In our bead mill a connecting rod drives a vertical 20 mm shaft up and down. We need the pin that joins them, and it should also keep the round shaft from turning.

Measure along the pin from the shaft's axis. The rod's needle bearing has an 8 mm bore, no inner ring, and covers 5 mm to each side. It sits in a fork in the shaft, 10.4 mm wide, with an 8 mm cross hole through both cheeks. The load is 650 N, reversing 35 times a second. In front, from 22 to 30 mm, stands a fixed acetal plate with an upright slot 8.1 mm wide. When the user tightens the tube clamp, 2 N m tries to turn the shaft, and the slot has to take it. The pin goes in from the front and must come out again for service. It must not creep along its hole. Some oil from the bushes above reaches it. One per machine, 300 a year.

A round shaft can't resist turning by itself, but a pin through it can. So this pin is longer in front: it reaches 31 mm, 1 mm past the slotted plate, and only 12.5 mm behind.

The clamp's 2 N m acts at the slot's middle, 26 mm out: 2/0.026 = 77 N. The weakest place is the circlip groove just outside the shaft, 7.6 mm in diameter: 77 x 16 = 1,230 N mm gives about 29 MPa. The rod's 650 N bends the middle by about 325 x (7.6 - 2.5) = 1,660 N mm, or 33 MPa. Both are low for this steel.

Hardness decides the material. The needles roll directly on the pin, so it is turned from 100Cr6, hardened and ground to 8 mm. The same smooth surface slides in the acetal.

Two grooves, 0.9 mm wide, start 10.1 mm from the middle. Circlips in them hold the pin from both sides of the shaft and come off for service. The rear end, which enters first, has a 0.6 mm chamfer.

The model, in FreeCAD:

```python
"""Wrist pin."""

import FreeCAD as App
import Part
from FreeCAD import Vector

WRIST_D = 8
WRIST_GROOVE = 7.6
WRIST_ENDS = (-31, 12.5)
SHAFT_D = 20
WRIST_CLIPS = SHAFT_D / 2 + 0.1, SHAFT_D / 2 + 1  # grooves for DIN 471 8 x 0.8
LEAD_IN = 0.6


def turned(*steps):
    """A round piece from (diameter, from, to) along z."""
    cylinders = [Part.makeCylinder(d / 2, end - start, Vector(0, 0, start)) for d, start, end in steps]
    return cylinders[0].multiFuse(cylinders[1:]).removeSplitter()


def end_edges(part, *ends):
    """The largest circle at the lowest (0) or highest (-1) end."""
    circles = [e for e in part.Edges if isinstance(e.Curve, Part.Circle)]
    levels = sorted(e.Curve.Center.z for e in circles)
    return [
        max((e for e in circles if abs(e.Curve.Center.z - levels[end]) < 1e-6), key=lambda e: e.Curve.Radius)
        for end in ends
    ]


(inner, outer), (front, rear) = WRIST_CLIPS, WRIST_ENDS
pin = turned((WRIST_GROOVE, -outer, outer), (WRIST_D, -inner, inner), (WRIST_D, outer, rear), (WRIST_D, front, -outer))
pin = pin.makeChamfer(LEAD_IN, end_edges(pin, -1))

result = pin
Part.show(result)
```
